An electrical box of up to 40 kg pulls out like a drawer from under the end of a cart. One rail on each side holds its telescopic slide.
- The rail is welded between two posts whose faces are 349.2 mm apart. The rear post's face is the datum.
- The slide is 400 long and 45 high and starts at the datum. It has M4 threads on its centreline at 40, 180 and 320.
- Pulled right out, the box has its centre of gravity 648 from the datum.
- Both slides must lie level with each other. Shims behind them take up the sideways error of the welded posts.
- The screws go in from the side away from the box.
- Indoor use, 200 a year.

Strength hardly matters here. Half the box, 196 N at 648 mm, pulls the outer screw down with 196 x 608/280 = 426 N and the inner one up with 230 N. What the slide needs is a flat, stiff face that survives welding.

A small S235 channel gives that, 50.8 x 38.1 x 4.76 mm, sawn to 349.2 mm. Its back is just higher than the 45 mm slide and supports its full height. The legs point away from the box: they stiffen the back, and the screw heads lie between them, open to a screwdriver.

The three 4.5 mm holes are drilled only after the rails are welded in, both sides from one jig. Holes drilled beforehand would move with the weld, and the slides would no longer be level. The sideways error stays, and the shims deal with it.

The model, in build123d:

```python
"""Cradle rail."""

from build123d import *

CLEARANCE = {3: 3.4, 4: 4.5, 5: 5.5, 6: 6.6, 8: 9, 10: 11, 12: 13.5, 16: 17.5, 20: 22}
LENGTH = 4000
PANEL_L = 850
HATCH_ROW_L = 725
AXLE_Y, WHEEL_BAY = 1300, 600
BAY_Y, BATTERY_BAY = -LENGTH / 2 + 2 * PANEL_L + HATCH_ROW_L / 2, 670
CROSS_MEMBERS = [(-AXLE_Y - WHEEL_BAY / 2, -1), (-AXLE_Y + WHEEL_BAY / 2, 1), (BAY_Y - BATTERY_BAY / 2, -1),
                 (BAY_Y + BATTERY_BAY / 2, 1), (AXLE_Y - WHEEL_BAY / 2, -1), (AXLE_Y + WHEEL_BAY / 2, 1)]
CROSS_Y = [y for y, way in CROSS_MEMBERS]
END_BAY = LENGTH / 2 - CROSS_Y[5]
POST_SECTION = (50.8, 38.1, 4.76)
RAIL_L = END_BAY - POST_SECTION[0]
RAIL_SCREWS = (40, 180, 320)


def facing(at, z, x=None):
    """The place of a piece whose z axis points along z."""
    return Location(Plane(origin=at, z_dir=z, x_dir=x))


def outline(corners, plane=Plane.XY):
    """A sketch through corners (u, v) or (u, v, fillet radius)."""
    with BuildSketch(plane) as sketch:
        with BuildLine():
            Polyline(*[corner[:2] for corner in corners], close=True)
        make_face()
        for u, v, radius in (corner for corner in corners if len(corner) > 2):
            fillet(sketch.vertices().sort_by_distance((u, v, 0))[0], radius)
    return sketch.sketch


def channel(back, leg, wall):
    """A channel's section across y: the back stands on x = 0 and the legs point to +x."""
    half = back / 2
    return outline([(0, -half), (leg, -half), (leg, wall - half), (wall, wall - half), (wall, half - wall), (leg, half - wall), (leg, half), (0, half)], Plane.XZ)


def cradle_post(length):
    with BuildPart() as post:
        extrude(channel(*POST_SECTION), length, dir=(0, 1, 0))
    return post.part


RAIL_HOLES = [facing((0, y, 0), (-1, 0, 0)) for y in RAIL_SCREWS]

with BuildPart() as rail:
    add(cradle_post(RAIL_L))
    with Locations(*RAIL_HOLES):
        Hole(CLEARANCE[4] / 2)

result = rail.part
```
